A robot charges through two brass plates behind an opening in its nose. This piece closes the gap round them. Datum: floor under the drive axle, y to the rear, z up.

- The plates are 42 x 21 mm with R3 corners, centred at x = 0, z = 64 and 90, their faces at y = -299.5. They carry 29 V while the robot charges.
- The nose's opening is 43.6 x 48.6 mm, centred at z = 77.
- The nose's inner face slopes, from y = -296.9 at z = 45 through -302 at z = 77 to -306 at z = 109. The piece is fixed to it.
- The plates' holder begins at y = -293.5.
- The nose, with this piece in it, slides on along y over the fixed plates, and must not catch on them.
- It is seen from outside, in the nose's colour.
- Quantity: 100 a year.

The sloping back of the nose makes this a wedge, 1 mm thick at its lower edge and nearly 10 mm at the top. Milling that for 100 pieces would waste time, and a mould would cost more than the parts. I have it laser-sintered in PA12, which also insulates. Sintering needs about 1 mm, so the lower border ends at z = 49, where the wedge is that thick. A border of 8 mm, as on the other sides, would reach down to z = 44.7 and run out to 0.3 mm. Under the opening 3.7 mm of border stays for the adhesive.

A border round the opening, 8 mm wide above and at the sides and 3.7 mm below, gives the adhesive its area. The rear face is flat at y = -296.5, which stays 3 mm clear of the plates' holder.

Each plate has its own window, 0.8 mm larger all round, so the nose slides over both without catching. Between the windows stands a bar 3.4 mm high and 3 mm deep. It separates the two poles, and its front is level with the plates, so the dock's contacts meet no step.

The part in CadQuery (millimetres):

```python
"""Contact surround. The recess round the charging plates, bonded behind the nose's opening."""

import math
import cadquery as cq

NOSE_Y, NOSE_X, NOSE_BLEND = 316, 93, 70
FLANK_X, CORNER_Y, CORNER_R, CHEEK_R = 229, 235, 8, 800
SKIRT_Z, WAIST_Z, DECK_Z = 29, 228, 305
NOSE_TUCK, CORNER_TUCK = 19, 30  # at the skirt
WALL = 3
OVERRUN = 20
GLUE = 0.1
CONTACT_Z, CONTACT_PITCH, CONTACT, CONTACT_Y, CONTACT_GAP = 77, 26, (42, 21, 10), -299.5, 0.8
SIDES = (1, -1)
Z = cq.Vector(0, 0, 1)


def block(x, y, z):
    return cq.Workplane("XY", origin=(sum(x) / 2, sum(y) / 2, sum(z) / 2)).box(
        abs(x[1] - x[0]), abs(y[1] - y[0]), abs(z[1] - z[0])
    )


def tuck(z):
    return ((z - WAIST_Z) / (WAIST_Z - SKIRT_Z)) ** 2


def plan(z, inset=0.0, overrun=0):
    """The hull's outline at a height, inset from its face; overrun: the cheeks run on past the flanks."""
    nose = cq.Vector(NOSE_X, NOSE_TUCK * tuck(z) - NOSE_Y, 0)
    corner = cq.Vector(FLANK_X, CORNER_TUCK * tuck(z) - CORNER_Y, 0)
    chord = corner - nose
    centre = (nose + corner) * 0.5 + Z.cross(chord.normalized()) * math.sqrt(CHEEK_R**2 - chord.Length**2 / 4)
    r, front, flank = CHEEK_R - inset, nose.y + inset, FLANK_X - inset + overrun
    a = (centre.x + math.sqrt(r**2 - (front - centre.y) ** 2), -front)
    b = (flank, math.sqrt(r**2 - (flank - centre.x) ** 2) - centre.y)
    corners = [(b[0], -b[1]), b, a, (-a[0], a[1]), (-b[0], b[1]), (-b[0], -b[1]), (-a[0], -a[1]), (a[0], -a[1])]
    outline = cq.Workplane("XY", origin=(0, 0, z)).moveTo(*corners[0])
    for k in range(len(corners)):
        q = corners[(k + 1) % len(corners)]
        outline = outline.radiusArc(q, -r) if k % 2 else outline.lineTo(*q)
    face = cq.Face.makeFromWires(outline.close().val())
    face = face.fillet2D(NOSE_BLEND - inset, [v for v in face.Vertices() if abs(v.X) < flank - 1])
    face = face.fillet2D(max(CORNER_R - inset, 4), [v for v in face.Vertices() if abs(v.X) > flank - 1e-3])
    return face.outerWire()


def hull(inset=0.0):
    """The form of nose, band and tail, which are all drawn over one tool and trimmed."""
    heights = (SKIRT_Z - OVERRUN, (SKIRT_Z + DECK_Z) / 2, DECK_Z + OVERRUN)
    return cq.Workplane(obj=cq.Solid.makeLoft([plan(z, inset, OVERRUN) for z in heights]))


CONTACTS = [(0, CONTACT_Z + s * CONTACT_PITCH / 2) for s in SIDES]
CONTACT_WAY = (CONTACT[0] + 2 * CONTACT_GAP, CONTACT_PITCH + CONTACT[1] + 2 * CONTACT_GAP)


def bonded(x, y, z):
    """What of a box lies behind the hull's wall and its glue."""
    return block(x, y, z).intersect(hull(WALL + GLUE))


CONTACT_R = 3
SURROUND_LOW = 49  # the wedge is 1 mm thick here, and thinner below

back, (x, z) = CONTACT_Y + WALL, (across / 2 + 8 for across in CONTACT_WAY)

way = (
    cq.Workplane("XZ", origin=(0, CONTACT_Y, 0))
    .center(0, CONTACT_Z)
    .rect(*CONTACT_WAY)
    .extrude(NOSE_Y + CONTACT_Y)
    .edges("|Y")
    .fillet(CONTACT_R + CONTACT_GAP)
)
windows = (
    cq.Workplane("XZ", origin=(0, back, 0))
    .pushPoints(CONTACTS)
    .rect(CONTACT[0] + 2 * CONTACT_GAP, CONTACT[1] + 2 * CONTACT_GAP)
    .extrude(NOSE_Y + back)
    .edges("|Y")
    .fillet(CONTACT_R + CONTACT_GAP)
)
surround = bonded((-x, x), (-NOSE_Y, back), (SURROUND_LOW, CONTACT_Z + z)).cut(way).cut(windows)

result = surround
```
